Twelve M12 screws on an 88 mm circle clamp a robot's elbow reducer to its housing, each pulled up to 55 kN. The housing is cast aluminium, A356-T6, and would give way under the bare heads. Design the piece that goes between.

The heads are 18 mm across and 12 mm high, and the housing's own holes are 13 mm. Everything stands at the bottom of a 110 mm bore. Taking that floor as zero, a motor's spigot closes the bore at 17 mm. Two oil ways, 8 mm across, open through the bore's wall with their middles at 8 mm, and must stay open. A drive shaft 38 mm across turns in the middle.

The space is about half full of oil. 1,500 a year.

Under a bare head, 55 kN on a ring 18 mm over 13 mm is 452 MPa, far too much for A356. One steel ring under all twelve heads spreads it. The whole ring rests on 4,720 mm², or 393 mm² a screw, so the aluminium sees about 140 MPa on average. Near the heads it sees more. Spreading at 30°, 4 mm of steel widens each head's 18 mm to 22.6 mm, and 55 kN on that ring over the 13 mm hole is about 205 MPa. That is roughly where A356-T6 starts to yield. The metal around it holds it in, so it will bed slightly rather than give way, but there is little in hand: pull the screws up to 55 kN a second time before their threadlocker sets and the motor closes the bore, and never higher.

The thickness can't grow. At 4 mm the ring ends level with the lower edge of the oil ways, and the heads reach 16 mm, 1 mm short of the motor's spigot.

The outside is 109 mm, which drops into the bore and reaches past the heads. The 62 mm hole stays inside the heads' circle and clears the shaft by 12 mm all round. Twelve 13 mm holes match the housing's.

The ring is cut by laser from 42CrMo4, which takes the pressure under the heads better than mild steel. Oil wets it, so it stays bare.

The part in CadQuery (millimetres):

```python
"""Clamp ring."""

import cadquery as cq

CARRIER_3_SCREWS = dict(radius=44, startAngle=15, angle=360, count=12)

# spreads the screws of reducer 3 over the aluminium
thickness = 4
outline = 109

result = (
    cq.Workplane("XY")
    .circle(outline / 2)
    .extrude(thickness)
    .faces(">Z")
    .workplane(origin=(0, 0, 0))
    .polarArray(**CARRIER_3_SCREWS)
    .hole(13)
    .faces(">Z")
    .workplane(origin=(0, 0, 0))
    .hole(62)
)
```
